This is the base of a robotic mower's front body, 8,000 a year. Positions are ahead of the drive axle and above the lawn. At the back, 72 mm ahead and 149 mm up, a pivot plate bolts on with four M5 at ±30 and ±9 mm and brings 35 N m; its 30 mm tube passes through the wall, inside an O-ring. Caster stems of 10 mm turn in 14 mm bushes at ±173 mm, 372 ahead; a rubber cap, pressed onto each caster's head from inside, keeps the water out. An 80 mm motor cup slides 45 mm vertically, 196 ahead, with a wiper, an O-ring, an 8 mm guide rod 250 ahead and a height spindle 128 ahead. Bumper rods of 10 mm lie at ±140 mm, 153 up; either end may be pushed in alone, by 22 mm and with 200 N. A cover closes the top at 177 mm on an outline 460 mm wide at the casters and 182 mm at the neck. A 321 x 52 mm sensor board sits inside, and a guard and a comb screw on below. Hose-proof.

So many bearings, bosses and seals in one piece call for injection moulding, in glass-filled polypropylene for stiffness in the wet. Side walls are 4 mm and the floor is 3.5 mm.

The motor cup gets a tall sleeve. Eight ribs go on below the floor to the wiper's seat, so that the cup is also guided up to 18 mm below the floor. Two gussets run forward from the pivot's wall to the sleeve and carry the 35 N m into the floor. A rib from caster to caster and 20 mm ribs round each caster's head stiffen the front.

The bumper's slots are 16.5 x 10.4 mm, so a rod can swing as one end gives way. Behind each is a pocket open to the lawn and closed to the inside, which avoids a sliding seal. A tongue round the rim presses the cover's gasket.

The model, in build123d:

```python
"""Chassis. x runs across the mower, y backward from the drive axle, so that what lies ahead is negative, and z up from the lawn."""

import functools
import math
from build123d import *

PIVOT_Z = 149
BLADE_Y = -196
CASTER_X = 173
CASTER_Y = -372
WALL = 3
WALL_R = 1.5
ROOT_R = 1
TIGHT_R = 0.8
BOSS_D, PILOT = 9, {2.9: 2.3, 3.5: 2.8, 4.2: 3.4, 4.8: 3.8}  # bosses for thread-forming screws
PILLAR_D, PILLAR_BORE = 14, 9.8  # hollow pillars for the cover screws
RIM_OUT, RIM_IN, SEAM_GAP, TONGUE_W, TONGUE_H, TONGUE_LEAD = -1.5, 2.5, 0.5, 2.1, 4, 11
SCREW_SEAL_SEAT = (6.9, 0.75)
BUSH_GRIP = 0.15


def both_sides(half):
    """A closed plan from the corners of its +x half."""
    return half + [(-x, y, r) for x, y, r in reversed(half) if x]


def box_plan(x0, x1, y0, y1, r=0):
    return [(x0, y0, r), (x1, y0, r), (x1, y1, r), (x0, y1, r)]


def pairs(*places):
    """Each place and its mirror image."""
    return [(side * x, y) for x, y in places for side in (1, -1)]


def ring_of(radius, count, start=0):
    return [(radius * math.cos(a := math.radians(start + 360 * k / count)), radius * math.sin(a)) for k in range(count)]


PIVOT_D = 30
FLANGE_Y = -72
FLANGE_BOLTS = pairs((30, 9), (30, -9))
BUSH_L = 7
GUSSET_X = 41  # where the gussets that take the pivot's bending moment start
FLOOR_Z, FLOOR_T, FRONT_SEAM, CHASSIS_WALL = 130, 3.5, 177, 4
NECK_X, FRONT_BACK = 91, -74
FLANK = [(150, -428.5, 500), (230, -408, 38), (230, -321, 42), (NECK_X, -321, 75)]
FRONT_PLAN = both_sides([(0, -454.5, 520), *FLANK, (NECK_X, FRONT_BACK, 16)])
LOBE_SCREWS, LOBE_PILLAR_Z = pairs((218, -368)), 186
NECK_SCREWS, PILLAR_Z = pairs((76, -93)), 206
NOSE_SCREWS, WAIST_SCREWS = pairs((56, -428)), pairs((98, -308), (77, -212))
HIDDEN_SCREWS = NOSE_SCREWS + WAIST_SCREWS
GUARD_SCREWS, COMB_SCREWS = pairs((70, -140), (70, -255), (45, -338)), [(0, -425), (0, -380), *pairs((36.5, -424), (73, -420))]
SENSOR_Z = 166
SENSOR_POSTS = pairs((118, -369), (108, -407), (36, -369), (36, -407))
NUT_SEAT_Y = -77.6
CROSS_RIB = both_sides([(0, -347.2, 100), (168, -368.2, 0), (168, -365.8, 0), (0, -344.8, 102.4)])  # from one caster's head to the other
CUP_D = 80
SPINDLE_OFF = 68
ROD_OFF = -54
SPINDLE_Y, ROD_Y = BLADE_Y + SPINDLE_OFF, BLADE_Y + ROD_OFF
ROD_HOLE = 7.95
ROD_BOSS_Z = 154
SLEEVE_Z = 173
RETAINER_SCREWS = ring_of(51, 4, 45)
CUP_SEAL_SEAT, CUP_SEAL_DEPTH = CUP_D + 4.8, 3.7  # in the top of the sleeve
WIPER, WIPER_Z, SLEEVE_RIBS = (90, CUP_D, 7), 105, 8  # under the floor the sleeve goes on as ribs, down to a wiper ring
CABLE_X = 60
P_CLIP_REACH = 10.5
P_CLIP_Z = 176
P_CLIPS = pairs((CABLE_X + P_CLIP_REACH, -172))
CHASSIS_POSTS = [([(x, BLADE_Y + y) for x, y in RETAINER_SCREWS], SLEEVE_Z, 3.5, 9.6), (SENSOR_POSTS, SENSOR_Z, 2.9, 8.6), (P_CLIPS, P_CLIP_Z, 3.5, 9.6)]  # places, top, screw, diameter
STEP_Z = 143
ARM_RIBS = (139, 154, 169)
FIN_X = 181.5
FIN_NOSE = -464
HOOD_X, HOOD_Y, HOOD_Z, HOOD_RIBS, HOOD_RIB_PITCH = 44, -480, (141, 178.5), 15, 5
GUIDE_X = 140
GUIDE_Z = 153
GUIDE_D = 10
GUIDE_SLOT = (16.5, 10.4)
GUIDE_LAND, GUIDE_PLAY = 5, 0.3  # a land at each slot's inner end keeps the bar in the middle; as it yaws, its rods draw away from both
GUIDE_NOSE, GUIDE_BACK, SPRING_SEATS, BUMPER_SPRING_D = -450, -424.5, (-488, -438), 28
POCKET_PLAN, POCKET_Z, POCKET_WALL = box_plan(GUIDE_X - 13, GUIDE_X + 13, -440, -385, 2), 161.5, 2.5
STEM_BOSS_Z = 166
STEM_BUSH_D = 14
ALONG_X, FORWARD = Plane.YZ, Plane.XZ  # heights on FORWARD are -y
BACKWARD = Plane(origin=(0, 0, 0), x_dir=(-1, 0, 0), z_dir=(0, 1, 0))


def moved_in(corners, inset):
    """The corners of a plan whose sides have moved in by inset, with their radii."""
    points = [Vector(c[0], c[1]) for c in corners]
    sense = math.copysign(1, sum(a.cross(b).Z for a, b in zip(points, points[1:] + points[:1])))
    out = []
    for k, corner in enumerate(corners):
        a, b = (points[k] - points[k - 1]).normalized(), (points[(k + 1) % len(points)] - points[k]).normalized()
        point = points[k] + Vector(-a.Y - b.Y, a.X + b.X) * (sense * inset / (1 + a.dot(b)))
        radius = corner[2] if len(corner) > 2 else 0
        out.append((point.X, point.Y, radius and max(radius - inset * sense * math.copysign(1, a.cross(b).Z), 0.3)))
    return out


def outline(corners, inset=0.0):
    """A face from corners (x, y, radius)."""
    corners = moved_in(corners, inset)
    points, turns = [Vector(x, y) for x, y, _ in corners], []
    for k, (_, _, radius) in enumerate(corners):
        here = points[k]
        a, b = (points[k - 1] - here).normalized(), (points[(k + 1) % len(points)] - here).normalized()
        half = math.radians(a.get_angle(b)) / 2
        reach = radius / math.tan(half)
        turns.append((here + a * reach, here + (a + b).normalized() * (radius / math.sin(half) - radius), here + b * reach) if radius else (here,))
    edges = []
    for turn, following in zip(turns, turns[1:] + turns[:1]):
        edges += [Edge.make_three_point_arc(*turn)] if len(turn) == 3 else []
        edges.append(Edge.make_line(turn[-1], following[0]))
    return Face(Wire(edges))


def lean(height, draft):
    return abs(height) * math.tan(math.radians(draft))


def prism(corners, z0, z1, draft=0.5, inset=0.0, plane=Plane.XY):
    """A drafted extrusion: the plan lies at z0, and its sides lean in toward z1."""
    ends = [(z0, inset), (z1, inset + lean(z1 - z0, draft))]
    return Solid.make_loft([plane.offset(z) * outline(corners, d).outer_wire() for z, d in ends], ruled=True)


def peg(at, d, z0, z1, draft=0.5, plane=Plane.XY):
    """A round boss or hole of diameter d at z0, narrowing toward z1."""
    base = Plane(origin=plane.from_local_coords((*at, z0)), x_dir=plane.x_dir, z_dir=plane.z_dir * math.copysign(1, z1 - z0))
    if not draft:
        return Solid.make_cylinder(d / 2, abs(z1 - z0), base)
    return Solid.make_cone(d / 2, d / 2 - lean(z1 - z0, draft), abs(z1 - z0), base)


def rib(a, b, z0, z1, thickness=2.4):
    """A drafted rib from a to b, as thick as given at z0."""
    a, b = Vector(*a), Vector(*b)
    side = (b - a).normalized().cross(Vector(0, 0, thickness / 2))
    return prism([(p.X, p.Y) for p in (a + side, b + side, b - side, a - side)], z0, z1)


def flipped(shapes):
    """The shapes and their mirror images across the mower."""
    return [*shapes, *(shape.mirror(Plane.YZ) for shape in shapes)]


def one(shape):
    return shape.solids()[0]


def inside_corners(shape, x=(0, 700), y=(-700, 700), z=(-700, 700), sense=1):
    """The sharp inside corners that lie within these spans; x counts to both sides."""
    sides, corners = {}, []
    for face in shape.faces():
        for edge in face.edges():
            sides.setdefault(edge, []).append(face)
    for edge, faces in sides.items():
        if len(faces) == 2 and all(low - 0.01 < v < high + 0.01 for p in (edge @ 0, edge @ 0.5, edge @ 1) for v, (low, high) in ((abs(p.X), x), (p.Y, y), (p.Z, z))):
            a, b = (face.normal_at(edge @ 0.5) for face in faces)
            corners += [edge] * (sense * a.cross(edge % 0.5).dot(b) > 0.5)
    return corners


def room_rounded(room, radius, open_to=(0, 0, -1)):
    """Rounds the edges of a hollow, except those round its mouth."""
    mouth = max(room.faces(), key=lambda face: face.normal_at().dot(Vector(open_to))).edges()
    return one(room.fillet(radius, [edge for edge in inside_corners(room, sense=-1) if edge not in mouth]))


def post_pilots(places, top, screw, _):
    return [peg(at, PILOT[screw], top, top - 4 * screw) for at in places]


def post_hollows(places, top, screw, d, floor):
    """The cores that hollow a set of posts from below, up to the floor of their pilot holes."""
    return [peg(at, d - 4.6, floor, top - 4 * screw - 2.5) for at in places]


def bush_seats(at, d, z0, z1, draft=0.0):
    """A press seat with a lead-in at each end of a drafted bore."""
    seats = [peg(at, d - BUSH_GRIP + lean(BUSH_L, draft), z, z + way * BUSH_L, draft).fuse(peg(at, d + 0.6, z, z + way * 0.6, 35)) for z, way in ((z0, 1), (z1, -1))]
    return [*seats, peg(at, d - 0.6, z1 - BUSH_L, z0 + BUSH_L, 0.7)]


def pillar_bores(places, floor, top):
    return [peg(at, PILLAR_BORE, floor, top - WALL).fuse(peg(at, 4.6, top - WALL - 1, top, 0)) for at in places]


def seal_seats(places, top):
    return [peg(at, SCREW_SEAL_SEAT[0], top, top - SCREW_SEAL_SEAT[1], 0) for at in places]


def tongue(plan, seam):
    """It stands on a base's rim; its outer face is the lead-in for the cover's foot."""
    foot, top = seam - SEAM_GAP, seam - SEAM_GAP + TONGUE_H
    return prism(plan, foot, top, TONGUE_LEAD, RIM_IN - TONGUE_W) - prism(plan, foot, top, -1, RIM_IN)


def stadium(at, width, height):
    return box_plan(at[0] - width / 2, at[0] + width / 2, at[1] - height / 2, at[1] + height / 2, height / 2 - 0.3)


def cross(at, reach, thickness=2.2):
    """The plans of two crossed ribs."""
    return [box_plan(at[0] - a, at[0] + a, at[1] - b, at[1] + b) for a, b in ((reach, thickness / 2), (thickness / 2, reach))]


@functools.cache
def chassis_body(inset):
    body = prism(FRONT_PLAN, FRONT_SEAM - SEAM_GAP, FLOOR_Z + inset * FLOOR_T / CHASSIS_WALL, 1, inset + RIM_OUT)
    return one(body.fillet(WALL_R if inset else 2.5, body.edges().group_by(Axis.Z)[0]))


def chassis_front_holes():
    """The slots of the bumper's rods, each with a lead-in and a land."""
    plan, x = stadium((GUIDE_X, GUIDE_Z), *GUIDE_SLOT), GUIDE_X - GUIDE_D / 2 - GUIDE_PLAY
    slot = prism(plan, -GUIDE_BACK - 0.5, -GUIDE_NOSE, -0.5, 0, FORWARD).fuse(prism(plan, -GUIDE_NOSE, -GUIDE_NOSE - 1, 35, -0.8, FORWARD))
    land = prism([(x, GUIDE_BACK + 1), (x - 4, GUIDE_BACK + 1), (x - 4, GUIDE_NOSE + 2), (x - 0.06, GUIDE_BACK - GUIDE_LAND)], GUIDE_Z - GUIDE_D, GUIDE_Z + GUIDE_D, 0)
    return flipped([one(slot - land)])


def chassis_rear_holes():
    return [peg((0, PIVOT_Z), PIVOT_D + 0.3, FLANGE_Y, NUT_SEAT_Y - 2, 0, BACKWARD), peg((0, PIVOT_Z), PIVOT_D + 3.2, FLANGE_Y, FLANGE_Y - 2.7, 0, BACKWARD),
            *(peg((x, PIVOT_Z + z), 5.5, FLANGE_Y, NUT_SEAT_Y - 2, 0, BACKWARD) for x, z in FLANGE_BOLTS)]


def rod_pockets(wall=0):
    """The front wall of each has a flat pad for the clip."""
    room = prism(POCKET_PLAN, POCKET_Z + wall, FLOOR_Z, -0.5, -wall) & prism(FRONT_PLAN, FLOOR_Z, POCKET_Z + wall, 0.5, CHASSIS_WALL + RIM_OUT + 0.3 - wall)
    pad = prism(box_plan(GUIDE_X - 8, GUIDE_X + 20, GUIDE_Z - 8.5, POCKET_Z + 20, 7), wall - GUIDE_BACK, -GUIDE_NOSE, 0, wall, FORWARD)
    room = one(room - pad)
    return flipped([room if wall else one(room.fillet(ROOT_R, inside_corners(room, z=(FLOOR_Z + 1, POCKET_Z), sense=-1)))])


def chassis_cores():
    """What is hollowed from below, and the upper seats of the caster bushes with the bores under them, which open upward."""
    return [*pillar_bores(NECK_SCREWS + HIDDEN_SCREWS, FLOOR_Z, PILLAR_Z), *(peg(at, 5.6, FLOOR_Z, LOBE_PILLAR_Z) for at in LOBE_SCREWS),
            *(peg(at, PILOT[4.2], FLOOR_Z, FLOOR_Z + 16) for at in GUARD_SCREWS + COMB_SCREWS), *(hollow for posts in CHASSIS_POSTS for hollow in post_hollows(*posts, FLOOR_Z)),
            *(seat for at in pairs((CASTER_X, CASTER_Y)) for seat in bush_seats(at, STEM_BUSH_D, FLOOR_Z, STEM_BOSS_Z)), *rod_pockets()]


def hood():
    """It reaches into the bumper's bar, and has fine ribs on top."""
    (low, high), root = HOOD_Z, 440
    section = both_sides([(HOOD_X, low, 2), (HOOD_X, high - 6, 2), (HOOD_X - 4, high, 2)])
    ribs = [box_plan(x - 1.2, x + 1.2, high - 2, high + 1) for x in ((k - (HOOD_RIBS - 1) / 2) * HOOD_RIB_PITCH for k in range(HOOD_RIBS))]
    shell = prism(section, root, -HOOD_Y, 1, 0, FORWARD) + [prism(plan, root, -HOOD_Y, 1, 0, FORWARD) for plan in ribs]
    hollow = prism([(x, z, WALL + WALL_R + 0.7) for x, z, _ in section], -HOOD_Y, root, 1, WALL, FORWARD) - prism(FRONT_PLAN, low, high, 0, RIM_OUT - 0.1)
    return shell - room_rounded(one(hollow), ROOT_R, (0, -1, 0)) - prism(FRONT_PLAN, FRONT_SEAM - SEAM_GAP, high + 2, -0.5, RIM_OUT - 0.7)


def fins():
    """Three curved ribs on a web, which carry the line of the bumper's arm on into the +x lobe."""
    plan = [(FIN_X - 1, FIN_NOSE, 0), (FIN_X + 5, FIN_NOSE, 2), (FIN_X + 9, -432, 50), (FIN_X + 24, -414, 0), (FIN_X + 24, -411, 0), (FIN_X - 1, -417, 0)]
    web, tip, half = FIN_X + 3.4, FIN_X + 26, 1.9
    section = [(FIN_X, ARM_RIBS[0] - half), *[p for z in ARM_RIBS for p in ((web, z - half), (tip, z - half), (tip, z + half), (web, z + half))][1:-1], (FIN_X, ARM_RIBS[-1] + half)]
    return one(prism(section, 410, -FIN_NOSE, 0.5, 0, FORWARD) & prism(plan, FLOOR_Z, FRONT_SEAM, 0))


def sleeve_foot():
    """The wiper's seat under the floor, with the ribs that guide the cup, and the rib that the melt enters by."""
    bore, seat_top = WIPER[0] - BUSH_GRIP, WIPER_Z + WIPER[2]
    tube = peg((0, 0), bore + 2 * WALL + 0.4, FLOOR_Z, WIPER_Z) + peg((0, -bore / 2 - WALL), 6.6, FLOOR_Z, WIPER_Z)
    tube -= [peg((0, 0), bore, WIPER_Z, seat_top, 0), peg((0, 0), bore + 1, WIPER_Z, WIPER_Z + 0.7, 40), peg((0, 0), bore - 0.4, seat_top, FLOOR_Z)]
    ribs = [rib(a, b, FLOOR_Z, seat_top, 3) for a, b in zip(ring_of(CUP_D / 2 + 0.15, SLEEVE_RIBS, 22.5), ring_of(bore / 2 + 1, SLEEVE_RIBS, 22.5))]
    return Pos(0, BLADE_Y) * (tube + ribs)


floor, guide, shoulder = FLOOR_Z + FLOOR_T, (GUIDE_X, GUIDE_Z), HOOD_Z[1] - 7
roof, trough = hood().split(Plane.XY.offset(shoulder), Keep.BOTH)
with BuildPart() as chassis:
    add(chassis_body(0))
    # the hood, the fins and the guides for the bumper's rods, with rounded roots
    add([trough, *flipped([fins(), prism(stadium(guide, *(size + 2 * WALL + 0.4 for size in GUIDE_SLOT)), 425, -GUIDE_NOSE, 0.5, 0, FORWARD)])])
    fillet([edge for edge in inside_corners(chassis.part, x=(0, FIN_X + 4), y=(GUIDE_NOSE, -420)) if (edge @ 0.5).Z < shoulder - 1], ROOT_R)
    add([roof, *flipped([peg((208, -412.5), 8, FRONT_SEAM - SEAM_GAP, ARM_RIBS[0] + 3, 1)])])
    # the ribs that seat and centre the bumper's springs, and seats for the pivot's flange
    ribs = [(plan, SPRING_SEATS[1]) for plan in cross(guide, BUMPER_SPRING_D / 2 + 1)] + [(cross(guide, BUMPER_SPRING_D / 2 - 2)[1], SPRING_SEATS[1] - 8)]
    add(flipped([prism(plan, 425, -nose, 0.5, 0, FORWARD) for plan, nose in ribs]))
    add([peg((0, PIVOT_Z), 37.5, FLANGE_Y - 3, FLANGE_Y, 1, BACKWARD), *(peg((x, PIVOT_Z + z), 11, FLANGE_Y - 3, FLANGE_Y, 1, BACKWARD) for x, z in FLANGE_BOLTS)])
    add(chassis_body(CHASSIS_WALL), mode=Mode.SUBTRACT)
    add([tongue(FRONT_PLAN, FRONT_SEAM), sleeve_foot()])
    # the pockets of the bumper's rods, whose front walls the clips bear on
    add(flipped([one(chassis_body(CHASSIS_WALL / 2) & prism(POCKET_PLAN, POCKET_Z + POCKET_WALL, FLOOR_Z, -0.5, -POCKET_WALL))]))
    # floor ribs, and gussets ahead of the pivot's flange
    add([rib((-GUIDE_X + 12, -394), (GUIDE_X - 12, -394), floor, floor + 12), prism(CROSS_RIB, floor, floor + 12)])
    add(flipped([rib((42, BLADE_Y), (90, BLADE_Y), floor, floor + 12), rib((20, -234), (20, -445), floor, floor + 12)]))
    add(flipped([rib((CASTER_X, CASTER_Y), LOBE_SCREWS[0], floor, floor + 20), rib((CASTER_X, -322), (CASTER_X, -421), floor, floor + 20)]))
    taper = prism([(FRONT_BACK, floor), (FRONT_BACK, floor + 38), (FRONT_BACK - 8, floor + 38), (-158, floor + 14), (-158, floor)], 30, 50, 0, 0, ALONG_X)
    add(flipped([one(taper & rib((GUSSET_X, FRONT_BACK - 0.5), (RETAINER_SCREWS[0][0], -159), floor, floor + 40, 3))]))
    # sleeve of the cutter, step bearing of its spindle, foot of its guide rod, caster heads
    add([peg((0, BLADE_Y), CUP_D + 8.8, floor, SLEEVE_Z), peg((0, SPINDLE_Y), 15, floor, STEP_Z), peg((0, ROD_Y), 15, floor, ROD_BOSS_Z)])
    add(flipped([peg((-CASTER_X, CASTER_Y), STEM_BUSH_D + 8, floor, STEM_BOSS_Z), peg(LOBE_SCREWS[0], 11, floor, LOBE_PILLAR_Z)]))
    add([peg(at, PILLAR_D, floor, PILLAR_Z) for at in NECK_SCREWS + HIDDEN_SCREWS])
    add([peg(at, BOSS_D, floor, FLOOR_Z + 19) for at in GUARD_SCREWS + COMB_SCREWS])
    add([peg(at, d, floor, top) for places, top, _, d in CHASSIS_POSTS for at in places])
    fillet([edge for edge in inside_corners(chassis.part) if (edge @ 0.5).Z < POCKET_Z and chassis_body(CHASSIS_WALL - 1).is_inside(edge @ 0.5)], TIGHT_R)
    fillet([edge for edge in inside_corners(chassis.part, z=(FLOOR_Z, FLOOR_Z)) if (edge @ 0.5 - (0, BLADE_Y, FLOOR_Z)).length > WIPER[0] / 2 + 1], ROOT_R)
    # ties from the sleeve to the bosses round it, and flats for the nuts of the pivot
    add(rib((0, ROD_Y), (0, BLADE_Y - CUP_D / 2 - 2), floor, ROD_BOSS_Z, 4))
    add([rib((x * 0.83, BLADE_Y + y * 0.83), (x * 0.94, BLADE_Y + y * 0.94), floor, SLEEVE_Z - 2, 3) for x, y in RETAINER_SCREWS])
    add(flipped([prism(box_plan(FLANGE_BOLTS[0][0] - 5.5, FLANGE_BOLTS[0][0] + 5.5, NUT_SEAT_Y, FLANGE_Y - 3), floor - 1, PIVOT_Z + 15, 0)]))
    add([peg((0, BLADE_Y), CUP_D + 0.4, FLOOR_Z, SLEEVE_Z, -0.5), peg((0, SPINDLE_Y), 8.2, STEP_Z, floor, 0), peg((0, ROD_Y), ROD_HOLE, ROD_BOSS_Z, floor, 0)], mode=Mode.SUBTRACT)
    add([peg((0, BLADE_Y), CUP_SEAL_SEAT, SLEEVE_Z, SLEEVE_Z - CUP_SEAL_DEPTH), *(pilot for posts in CHASSIS_POSTS for pilot in post_pilots(*posts))], mode=Mode.SUBTRACT)
    add(seal_seats(NECK_SCREWS + HIDDEN_SCREWS, PILLAR_Z) + seal_seats(LOBE_SCREWS, LOBE_PILLAR_Z), mode=Mode.SUBTRACT)
    add(chassis_cores() + chassis_front_holes() + chassis_rear_holes(), mode=Mode.SUBTRACT)

result = chassis.part
```
